- Joins the last gear of a robot vacuum's gearbox to an overhung drive wheel.
- Zero is the gear's inboard face; plus is outboard.
- Gear: hexagonal bore 6.96 across flats from 0 to 5.6, then a round 3.90 bore to 9.7. It stops where the hexagon ends.
- Bronze bushes: 6 bore from -4.5 to -0.5; 4 bore from 10.4 to 14.4, closed beyond.
- Wheel hub: hexagonal bore 4.96 from -16.15 to -6.6. It must be stopped at -6.6 and held from the other side, yet come off for service.
- Wheel load: 15 N upward and 32 N of drive at -11.6; torque 1.16 N m at stall.
- Turns at up to 134 rpm for 1,000 hours, with dust about.
- 200,000 a year.

Two hexagons and two bearing journals on one short shaft would be slow to machine 200,000 times a year. I head it from 23MnB4 wire, with the small hexagon formed in the die and the large one trimmed from the collar. Heading can't form the clip's groove, so that alone is turned in. The shaft is then hardened and plated, and only the journals are ground bare, together, so that they run true.

- **Journals:** 5.96 and 3.96, for 0.04 of clearance in the bushes.
- **Gear end:** a 7 hexagon, 5.6 long, whose end stops the gear.
- **Wheel end:** a 5 hexagon. The larger journal behind it forms the shoulder at -6.6. A groove of 4 takes a size 4 E-clip, which slides off for service.

The smaller hexagon is the weakest section in torsion. Taken as a 5 mm round, it sees 16 × 1,160 / (π × 5³) = 47 MPa, little for hardened steel. The shaft is 32.4 long and ends 0.4 short of the closed bush seat's floor.

CAD program (CadQuery, mm):

```python
"""Axle, along z, with plus outboard. The brief's zero, the gear's inboard face, is at z = 32.6."""

import math

import cadquery as cq

LEAD_IN = 0.3
GEAR_FLOOR = 32.6
OUTPUT_X = GEAR_FLOOR
AXLE_DS, RUNNING_FIT = (6, 4), 0.04
JOURNAL_DS = [diameter - RUNNING_FIT for diameter in AXLE_DS]
HUB_HEX, HUB_SHOULDER, HEX, HEX_LENGTH = 5, 26, 7, 5.6
AXLE_START, AXLE_END, TIP_D = 14.2, 46.6, 4.9
GROOVE_X = 15.6
GROOVE_D = 4
GROOVE_WIDTH = 0.75
CLIP_FLOOR = 16.45
PLAN = "XY"
FACE = "XZ"


def hexagon(across_flats, z, length):
    return (
        cq.Workplane(PLAN, origin=(0, 0, z))
        .polygon(6, across_flats / math.cos(math.pi / 6))
        .extrude(length)
    )


tip, groove, (inner, outer) = TIP_D / 2, GROOVE_D / 2, (diameter / 2 for diameter in JOURNAL_DS)
axle = (
    cq.Workplane(FACE)
    .polyline([
        (0, AXLE_START), (tip - LEAD_IN, AXLE_START), (tip, AXLE_START + LEAD_IN),
        (tip, GROOVE_X), (groove, GROOVE_X), (groove, GROOVE_X + GROOVE_WIDTH), (tip, GROOVE_X + GROOVE_WIDTH),
        (tip, HUB_SHOULDER), (inner, HUB_SHOULDER), (inner, OUTPUT_X), (outer, OUTPUT_X),
        (outer, AXLE_END - LEAD_IN), (outer - LEAD_IN, AXLE_END), (0, AXLE_END),
    ])  # fmt: skip
    .close()
    .revolve(360, (0, 0), (0, 1))
    .union(hexagon(HUB_HEX, CLIP_FLOOR + LEAD_IN, HUB_SHOULDER - CLIP_FLOOR - LEAD_IN))
    .union(hexagon(HEX, OUTPUT_X, HEX_LENGTH))
)

result = axle
```
